This part joins shoulder, elbow, rear wheel and door panel on the left side of a toy car that becomes a robot. Measure x outward from the car's centre line, y forward from the rear axle, z above ground.

1. Shoulder: a 6 mm ball at x = 24, y = −5, z = 25, on a 4 mm neck from the inside. The arm swings right round, spreads 80° and holds its pose against 6 mN m. Pulled hard, it must come off unbroken and go back on.
2. Elbow: a 2 mm pin along x at y = 19, z = 25, fast in the forearm. The forearm has a springy fork with a 4.2 mm gap centred on x = 24. It bends 90° downward from straight; when straight, its back is at z = 29.5.
3. Wheel: a 2 mm pin at y = 0, z = 17, with its tip at x = 24.1. The hub starts at x = 31.4, and the tyre, 34 mm across, at x = 29; the wheel is hollow behind. Load 50 N.
4. Door panel: it seats at x = 27.8, with a screw boss at y = 7, z = 38.4 for a 2.3 × 8 mm tapping screw with a 4.4 mm head, and a 2.6 mm peg, 3 mm long, at y = 18, z = 32.7.
5. Keep outside x = 20.

Yearly quantity: 200,000.

Between x = 20 and the tyre there are 9 mm. I use a flat ABS moulding from x = 21.6 to 27.8, which clears the tyre by 1.2 mm.

The ball snaps between two jaws set 0.4 mm too tight. Short jaws would crack or go slack, so a 1.3 mm slit runs on into a window that ends almost 13 mm from the ball's centre and makes them long springs. A groove splits each seat into two lands, which brake the spreading as well as the swing. A slot lets the neck tilt.

At the elbow a tongue with 5.4 mm pads is 4.45 mm wide, so it spreads the 4.2 mm fork and holds by friction. A shelf just above the forearm's back stops it straight.

The wheel's pin is pressed 7.1 mm into a blind hole, whose floor sets its depth. The panel's screw goes in from the inside, its head sunk in a well. Two pockets thin the thick areas, but the jaws stay about 4 mm thick and can still sink a little.

The part in build123d (millimetres):

```python
"""Left upper arm. It is built as the right one, with x outward, and then mirrored, so the finished part lies at negative x."""

import math
from functools import cache
from build123d import *

DRAFT = math.tan(math.radians(1))
WALL = 1.2
PLAY = 0.05                                     # at a stop
FAR = 200
PIN_FAST = 1.97
PIN_FREE = 2.2
WHEEL_PIN = 16
CLEAR_D = 2.5
BOSS_D = 4.6
WELL_BORE = 4.9
PEG_D = 2.6                                     # locating pegs
PINCH, BALL_PINCH = 0.25, 0.4                   # how much too wide a tongue is for its fork, and a ball for its jaws
SHOULDER_BALL = (6, 4)
JAW_SLIT = 1.3
JAW_LIP = 0.2
SEAT_GROOVE = 0.35                              # width of the groove through each jaw's seat, as a share of the ball's diameter
SHOULDER_WINDOW = [(5.8, 2), (11, 1.9)]
WHEEL_R = 17
REAR_TRACK = 35
WHEEL_FLOAT = 0.2
HUB_IN = -3.6
HUB_OUT = 4.9
SHOULDER = (-5, 25)
BALL_X = 24
UPPER_ARM_L = 24
FOREARM_R = 4.5
ARM_IN = 21.6
ARM_OUT = 27.8
TONGUE = 1.85
FORK = 2.1
PAD_D = 5.4
PANEL_SCREW, PANEL_PEG = (7, 38.4), (18, 32.7)
ARM = [(-10, 30.2, 4.6), (8.8, 31.2, 1.5), (8.8, 34.5, 1.5), (3.1, 34.5, 3.8), (3.1, 42.3, 3.8), (9.4, 42.3, 3.5), (14.45, 36.5, 1), (14.45, 18.8, 1),
       (4.4, 18.8, 2.4), (2.2, 13.9, 2.6), (-2.6, 13.9, 2.6), (-10, 21.6, 4.6)]
ARM_POCKETS = [[(10.6, 21, 0.7), (13, 21, 0.7), (13, 35.6, 0.7), (10.6, 35.6, 0.7)], [(-7.4, 20.5, 0.6), (-2.8, 15.8, 0.6), (-2.4, 20.5, 0.6)]]
ARM_SPREAD = 80


def toward(point, length, angle):
    return point[0] + length * math.cos(math.radians(angle)), point[1] + length * math.sin(math.radians(angle))


ELBOW = toward(SHOULDER, UPPER_ARM_L, 0)


def spot(axis, s, a, b):
    return Vector({"x": (s, a, b), "y": (a, s, b), "z": (a, b, s)}[axis])


def square(a0, b0, a1, b1, r=0):
    return [(a0, b0, r), (a1, b0, r), (a1, b1, r), (a0, b1, r)]


def corners(points):
    """For each corner: its place, the ways in and out, the step that sets it 1 mm inward, and the tangent of half its turn."""
    p = [Vector(q[0], q[1]) for q in points]
    hand = math.copysign(1, sum(a.cross(b).Z for a, b in zip(p, p[1:] + p[:1])))
    for before, here, after in zip(p[-1:] + p, p, p[1:] + p[:1]):
        u, v = (here - before).normalized(), (after - here).normalized()
        yield here, u, v, Vector(0, 0, hand).cross(u + v) / (1 + u.dot(v)), hand * u.cross(v).Z / (1 + u.dot(v))


def outline(axis, s, points, inset=0):
    """A closed outline through corners (a, b) or (a, b, radius), set in by inset."""
    ends, edges = [], []
    for point, (here, u, v, inward, turn) in zip(points, corners(points)):
        if abs(turn) < 1e-9:
            continue
        r = max(point[2] - math.copysign(1, turn) * inset, 0.1) if len(point) > 2 and point[2] else 0
        here = here + inward * inset
        ends.append([spot(axis, s, q.X, q.Y) for q in (here - u * r * abs(turn), here + v * r * abs(turn), u)])
    for (start, end, way), (following, _, _) in zip(ends, ends[1:] + ends[:1]):
        if (end - start).length > 1e-6:
            edges.append(Edge.make_tangent_arc(start, way - spot(axis, s, 0, 0), end))
        edges.append(Edge.make_line(end, following))
    return Wire(edges)


def belt(axis, s, circles, inset=0):
    """The outline drawn taut round circles (a, b, radius), which are listed anticlockwise."""
    runs, edges = [], []
    for (a0, b0, r0), (a1, b1, r1) in zip(circles, circles[1:] + circles[:1]):
        angle = math.atan2(b1 - b0, a1 - a0) - math.acos((r0 - r1) / math.hypot(a1 - a0, b1 - b0))
        runs.append([spot(axis, s, a + (r - inset) * math.cos(angle), b + (r - inset) * math.sin(angle)) for a, b, r in ((a0, b0, r0), (a1, b1, r1))])
    for (start, end), (following, _) in zip(runs, runs[1:] + runs[:1]):
        edges += [Edge.make_line(start, end), Edge.make_tangent_arc(end, end - start, following)]
    return Wire(edges)


def prism(axis, points, *levels, form=outline):
    """An outline carried along the axis through levels: s, or (s, inset) for draft and chamfers."""
    if len(levels) == 2 and not any(isinstance(level, tuple) for level in levels):
        return Solid.extrude(Face(form(axis, levels[0], points)), spot(axis, levels[1] - levels[0], 0, 0))
    levels = [level if isinstance(level, tuple) else (level, 0) for level in levels]
    return Solid.make_loft([form(axis, s, points, inset) for s, inset in levels], ruled=True)


def drafted(start, end, edge=0, inset=0):
    """Levels from start, where a prism is widest, to end, with a chamfer of edge there."""
    lean, way = inset + DRAFT * (abs(end - start) - edge), math.copysign(1, end - start)
    return [(start, inset), (end - way * edge, lean), *([(end, lean + edge)] if edge else [])]


def turned(axis, centre, *profile):
    """A round body about centre, through (diameter, s)."""
    points = [spot(axis, s, centre[0] + d / 2, centre[1]) for d, s in [(0, profile[0][1]), *profile, (0, profile[-1][1])]]
    return Solid.revolve(Face(Wire.make_polygon(points)), 360, Axis(points[0], spot(axis, 1, 0, 0)))


def rod(axis, centre, d, start, end):
    return turned(axis, centre, (d, start), (d, end))


def cone(axis, centre, d, start, end):
    """A boss or core pin that is d across at start and drafted toward end."""
    return turned(axis, centre, (d, start), (d - 2 * DRAFT * abs(end - start), end))


def block(x0, y0, z0, x1, y1, z1):
    return prism("z", square(x0, y0, x1, y1), z0, z1)


def facets(planes, grow=0):
    """The convex body behind planes (point, outward normal), each moved out by grow."""
    body = block(-FAR, -FAR, -FAR, FAR, FAR, FAR)
    for point, normal in planes:
        body = body.split(Plane(Vector(point) + Vector(normal).normalized() * grow, z_dir=normal), Keep.BOTTOM)
    return body


def cone_through(axis, centre, r, start, end):
    """An opening of radius r at end, drafted wider toward start."""
    return cone(axis, centre, 2 * (r + DRAFT * abs(end - start)), start, end)


def boss(axis, centre, root, face, d=BOSS_D):
    """A boss that is d across at its face."""
    return turned(axis, centre, (d + 1.2 * DRAFT * abs(face - root), root), (d, face))


def bore(axis, centre, d, mouth, end):
    """A cored hole with a lead-in at its mouth."""
    way = math.copysign(1, end - mouth)
    return turned(axis, centre, (d + 0.8, mouth - way * 0.1), (d, mouth + way * 0.3), (d, end))


def socket(centre, face, ball, spread, window):
    """Room for a ball that snaps in along +x through face. A slit, which ends in a window, parts two springy jaws, each with a seat for the ball;
    between them the ball is free, and its neck swings toward -y as far as a sloping stop. A groove parts each seat into two lands, which brake that swing too.
    The last two solids are the neck's slot and the slit."""
    (d, neck), (x, y, z) = ball, centre
    r, half = d / 2, neck / 2 + 0.12
    lip = math.sqrt(r * r - (r - JAW_LIP) ** 2)
    sphere = lambda size, rise: Solid.make_sphere(size, Plane((x, y, z + rise), z_dir=(1, 0, 0), x_dir=(0, 1, 0)))
    funnel = lambda rise: turned("x", (y, z + rise), (d + 0.9 * (x - lip - face + 0.5), face - 0.5), (d, x - lip - 0.1), (d, x - 0.5))
    mouth = funnel(BALL_PINCH / 2 + JAW_LIP) & funnel(-BALL_PINCH / 2 - JAW_LIP)
    seats = sphere(r, BALL_PINCH / 2) & sphere(r, -BALL_PINCH / 2)
    flanks = [((x, y, z + side * half), (DRAFT, 0, side)) for side in (1, -1)]
    room = sphere(r + 0.1, 0) + cone_through("x", (y, z), r + 0.08, face - 0.5, x)
    free = room & facets(flanks)
    groove = room & facets([((x, y + side * SEAT_GROOVE * r, z), (DRAFT, side, 0)) for side in (1, -1)])
    stop = Vector(math.sin(math.radians(spread)), -math.cos(math.radians(spread)), 0)
    slot = facets([(Vector(centre) + stop * (neck / 2 + PLAY), stop), (centre, (0, 1, 0)), ((face - 0.5, y, z), (-1, 0, 0)), ((x, y - 12, z), (0, -1, 0)), *flanks])
    levels = (x + 7, 0), (face - 0.5, -0.7 * DRAFT * (x + 7 - face))
    slit = prism("x", square(y - 12, z - JAW_SLIT / 2, y + window[0][0], z + JAW_SLIT / 2), *levels) + prism("x", [(y + s, z, size) for s, size in window], *levels, form=belt)
    return [mouth, seats, free, groove, slot, slit]


def pads(x, place, d):
    """The two faces of a tongue at x that spread its fork, with a cone to lead them in."""
    half = FORK + PINCH / 2
    return turned("x", place, (d - 0.7, x - half), (d, x - TONGUE), (d, x + TONGUE), (d - 0.7, x + half))


def shoulder_socket():
    return socket((BALL_X, *SHOULDER), ARM_IN, SHOULDER_BALL, ARM_SPREAD, SHOULDER_WINDOW)


def pin_seat(track):
    """The face of a wheel's boss, and the blind hole whose floor stops the pin and leaves the wheel its float."""
    face = track + HUB_IN - WHEEL_FLOAT
    return face, track + HUB_OUT + WHEEL_FLOAT - WHEEL_PIN


@cache
def make_right_upper_arm():
    reach, back = ELBOW[0] + FOREARM_R - 0.2, ELBOW[1] + FOREARM_R + PLAY
    face, floor = pin_seat(REAR_TRACK)
    with BuildPart() as arm:
        add(prism("x", ARM, *drafted(ARM_IN, ARM_OUT)))
        add(prism("x", square(12, back, reach, back + 6.2, 0.6), *drafted(ARM_IN, ARM_OUT)))
        add(prism("x", [(12, ELBOW[1] - FOREARM_R + 0.2), (reach - 0.1, ELBOW[1] - FOREARM_R + 0.2, FOREARM_R - 0.3), (reach - 0.1, back + 2), (12, back + 2)], BALL_X - TONGUE, BALL_X + TONGUE))
        add([boss("x", (0, WHEEL_R), ARM_OUT, face, 5), pads(BALL_X, ELBOW, PAD_D)])
        add([*shoulder_socket(), *(prism("x", pocket, *drafted(ARM_IN, ARM_OUT - WALL)) for pocket in ARM_POCKETS),
             bore("x", (0, WHEEL_R), PIN_FAST, face, floor), rod("x", ELBOW, PIN_FREE, ARM_IN, ARM_OUT), bore("x", PANEL_PEG, PEG_D + 0.2, ARM_OUT, ARM_IN),
             turned("x", PANEL_SCREW, (WELL_BORE + 0.2, ARM_IN), (WELL_BORE, ARM_OUT - 2), (CLEAR_D, ARM_OUT - 2), (CLEAR_D, ARM_OUT))], mode=Mode.SUBTRACT)
    return arm.part


right = make_right_upper_arm()

with BuildPart() as part:
    mirror(right, about=Plane.YZ)

result = part.part
```
